- A scale plate that lets an operator return two knobs to a known setting.
- It lies on a flat lid, 83 × 58 mm. Four countersunk screws, heads 5.5 mm across, sit at (±34.5, ±20.5) from the centre and must stay reachable.
- Through it pass two 7 mm bushes at (±17.5, -7.5) and one 6 mm bush at (-10, 11).
- Each large bush carries a knob with a 17 mm skirt that turns 300°.
- The bushes leave 1.5 mm for the plate under their nuts.
- Wiped with alcohol, so the marks must not rub off. No words are needed.
- 500 a year.

Marks that survive wiping have to be cut into the plate, not printed on it. A laser cuts the outline and engraves the scales in one set-up, from 0.8 mm ABS sheet, and no tooling is needed for 500 a year.

Each scale has 11 ticks, 30° apart, over the knob's 300° of turn. The ticks run from 9 to 11 mm radius. The skirt ends at 8.5 mm, so they show just outside it. They are 0.15 mm wide and 0.3 mm deep, which leaves 0.5 mm of sheet below.

At 59 × 53 mm, the plate ends 2.25 mm short of the lid's screw heads, so the screws can be reached without lifting it. The three holes have 0.5 mm of play. The controls' own nuts clamp the plate, and three of them keep it from turning.

CAD program (CadQuery, mm):

```python
"""Panel."""

import cadquery as cq

PANEL_L, PANEL_W, PANEL_T = 59, 53, 0.8
POTS, TOGGLE = [(-17.5, -7.5), (17.5, -7.5)], (-10, 11)  # coarse and fine stroke; power
POT_BUSH = 7
TOGGLE_BUSH = 6
PANEL_PLAY = 0.5
POT_TURN = 300
POINTER, TICKS, TICK_R, TICK_L, TICK_W, TICK_DEPTH = -120, 11, 10, 2, 0.15, 0.3


def scale_ticks(at):
    """The ticks of the scale around the knob at the given place."""
    return (
        cq.Workplane("XY", origin=(*at, PANEL_T))
        .polarArray(TICK_R, POINTER, -POT_TURN, TICKS)
        .rect(TICK_L, TICK_W)
        .extrude(-TICK_DEPTH)
    )


panel = (
    cq.Workplane("XY")
    .box(PANEL_L, PANEL_W, PANEL_T, centered=(True, True, False))
    .faces(">Z")
    .workplane(origin=(0, 0, PANEL_T))
    .pushPoints(POTS)
    .hole(POT_BUSH + PANEL_PLAY)
    .pushPoints([TOGGLE])
    .hole(TOGGLE_BUSH + PANEL_PLAY)
)
for at in POTS:
    panel = panel.cut(scale_ticks(at))

result = panel
```
